Crosstalk in our data plug depends on keeping four twisted pairs apart between the cable's jacket and the row of contacts. Please design the insert that does this.

Lengths in mm count back from the plug's front, heights from the insert's middle plane. Room is from 6.55, where a wire guide ends, to 13.75, where the boot begins. The cavity is 9.08 wide and 3.78 high at 13.6 and narrows forward by 0.5° a side.

The 3.8 jacket ends at 10.5, its axis 0.6 below the middle plane. Wires are 0.6 thick. One pair leaves at each side, one above and one below; the last two change places at the cord's other end, and the same insert must serve both. At the wire guide the side pairs take the outer two positions on each side, and the other two pairs share the middle four, at 1.02 pitch, in rows 0.55 above and below the middle plane.

It touches live wires at 57 V: V-0. No load. A million a year.

The insert works like a crossroads. A 0.9 mm web separates the upper pair from the lower one, and a 0.9 mm fin on each side separates both from the side pairs. The upper and lower lanes are alike, so it does not matter which pair lies in which.

The side lanes are 1.6 mm high and open outward, so pairs are laid in from the side instead of threaded. The middle lanes widen from 1.3 to 2.6 mm toward the front. Ahead of them the last 1.2 mm is clear over a width of 4.4 mm, where the middle four wires move to their rows.

At the rear, a 4 mm wide slot takes the jacket and runs 1 mm past its end, so the pairs have room to fan out.

It is 6.9 mm long and 8.85 × 3.6 mm at the rear, moulded in V-0 polycarbonate with a straight pull. The front half of the mould forms the middle lanes and the rear half the side lanes and slot. The gate stands on a flat sunk 0.55 mm along one leg, clear of the cavity's wall.

The part in CadQuery (millimetres):

```python
"""Pair organiser."""

import cadquery as cq

DRAFT = 0.5
PLAY, SIDE_PLAY = 0.15, 0.1  # round the pieces inside a plug
JACKET_SEAT = 4
PLUG_W = 11.68
NOSE_H = 6.6
FRONT_CAVITY_Y = 4.1
REAR_CAVITY_Y = 13.6
INSERT_W, INSERT_H, INSERT_R, LOAD_BAR_L = 8.75, 3.5, 0.5, 2.3
GATE_SINK, GATE_FLAT_H = 0.5, 1.3  # the gate's vestige stands on a sunk flat, clear of the housing's wall
DIVIDER_Y, DIVIDER_L, FIN_T, LANE_H, LANE_REAR_W, LANE_FRONT_W = 7.9, 1.6, 0.9, 1.6, 1.3, 2.6
LOAD_BAR_Y = FRONT_CAVITY_Y + PLAY
ORGANISER_Y = LOAD_BAR_Y + LOAD_BAR_L + PLAY


def across(y, z=0):
    """The plane square to the cable, with its origin at y and z; its normal points to the nose."""
    return cq.Workplane("XZ", origin=(0, y, z))


def middle_lanes():
    """What opens to the organiser's front: a lane above and below the web, and the room where their wires change rows."""
    rear, front = LANE_REAR_W / 2, LANE_FRONT_W / 2
    lanes = (
        cq.Workplane("XY", origin=(0, 0, FIN_T / 2))
        .polyline([(-front, DIVIDER_Y), (front, DIVIDER_Y), (rear, DIVIDER_Y + DIVIDER_L), (-rear, DIVIDER_Y + DIVIDER_L)])
        .close()
        .extrude(INSERT_H / 2)
        .mirror("XY", (0, 0, 0), union=True)
    )
    room = across(DIVIDER_Y).rect(LANE_FRONT_W + 2 * FIN_T, INSERT_H + FIN_T).extrude(DIVIDER_Y - ORGANISER_Y)
    return lanes.union(room)


def side_lanes():
    """What opens to the organiser's rear: a lane to each side of the divider, and the seat for the jacket's end."""
    fin_y, rear, front = DIVIDER_Y + DIVIDER_L, LANE_REAR_W / 2 + FIN_T, LANE_FRONT_W / 2 + FIN_T
    lane = across(REAR_CAVITY_Y).rect(PLUG_W, LANE_H).extrude(REAR_CAVITY_Y - ORGANISER_Y, taper=DRAFT)
    seat = across(REAR_CAVITY_Y).rect(JACKET_SEAT, NOSE_H).extrude(REAR_CAVITY_Y - fin_y, taper=DRAFT)
    divider = (
        cq.Workplane("XY")
        .polyline([(-front, ORGANISER_Y), (front, ORGANISER_Y), (front, DIVIDER_Y), (rear, fin_y), (-rear, fin_y), (-front, DIVIDER_Y)])
        .close()
        .extrude(LANE_H, both=True)
    )
    return lane.union(seat).cut(divider)


profile = (
    cq.Sketch()
    .rect(INSERT_W + SIDE_PLAY, INSERT_H + SIDE_PLAY)
    .vertices()
    .fillet(INSERT_R)
    .reset()
    .push([(INSERT_W / 2, INSERT_H / 2)])
    .rect(2 * GATE_SINK, 2 * GATE_FLAT_H, mode="s")
    .reset()
)

organiser = (
    across(REAR_CAVITY_Y)
    .placeSketch(profile)
    .extrude(REAR_CAVITY_Y - ORGANISER_Y, taper=DRAFT)
    .cut(side_lanes())
    .cut(middle_lanes())
)

result = organiser
```
